Above a robot's wrist motor a hose turns over and needs a small gallows to hold it. This part is the upright: it stands on a 6 mm steel foot plate and carries a level arm of 30 mm square tube with 2 mm walls. The arm's axis lies 184 mm above the foot plate's top face, and the hose is held 178 mm out from the upright's axis, in a fitting that stands on the arm's end. It leaves the fitting 262 mm above the foot plate's top face. Allow 100 N of snatch from the hose in any direction. The corner must be closed against dust and water, and 200 are made a year.

Using the arm's own section, 30 × 30 × 2 mm square tube, lets the two meet in a mitre. The 45° cut closes both tube ends in one seam, so no end cap is needed. It passes through the upright's axis at 184 mm, where it meets the arm's axis. The other end is sawn square for the foot plate.

A sideways snatch of 100 N bends the upright at its foot with 100 × 262 mm = 26 N m. The tube's section modulus, with its rounded corners, is 1,860 mm³, so that gives 14 MPa. The twist from the 178 mm arm, 18 N m, adds 6 MPa of shear, which makes 17 MPa together. A slanting pull in the plane of the gallows bends the foot with up to 100 × √(262² + 178²) mm = 32 N m, also 17 MPa. Even the two added stay under 35 MPa, and S235 yields at 235 MPa. Strength would allow less, but thinner walls are harder to weld at the mitre. S235 tube needs two saw cuts and no other work before welding.

The part in CadQuery (millimetres):

```python
"""Frame post."""

import cadquery as cq

SHEET = 2
FRAME_TUBE = 30
FRAME_H = 205
FRAME_FOOT = (50, 80, 6)

FRAME_POST = FRAME_H - FRAME_FOOT[2] - FRAME_TUBE / 2
length = FRAME_POST


def bar(width, radius):
    return (
        cq.Workplane("XY")
        .rect(width, width)
        .extrude(length + FRAME_TUBE)
        .edges("|Z")
        .fillet(radius)
    )


# 45 degree mitre at the top, crossing the tube's axis at length
reach = 2 * FRAME_TUBE
mitre = (
    cq.Workplane("XZ", origin=(0, 0, length))
    .polyline([(-reach, reach), (reach, -reach), (reach, reach)])
    .close()
    .extrude(FRAME_TUBE, both=True)
)

tube = bar(FRAME_TUBE, 3).cut(bar(FRAME_TUBE - 2 * SHEET, 1)).cut(mitre)

result = tube
```
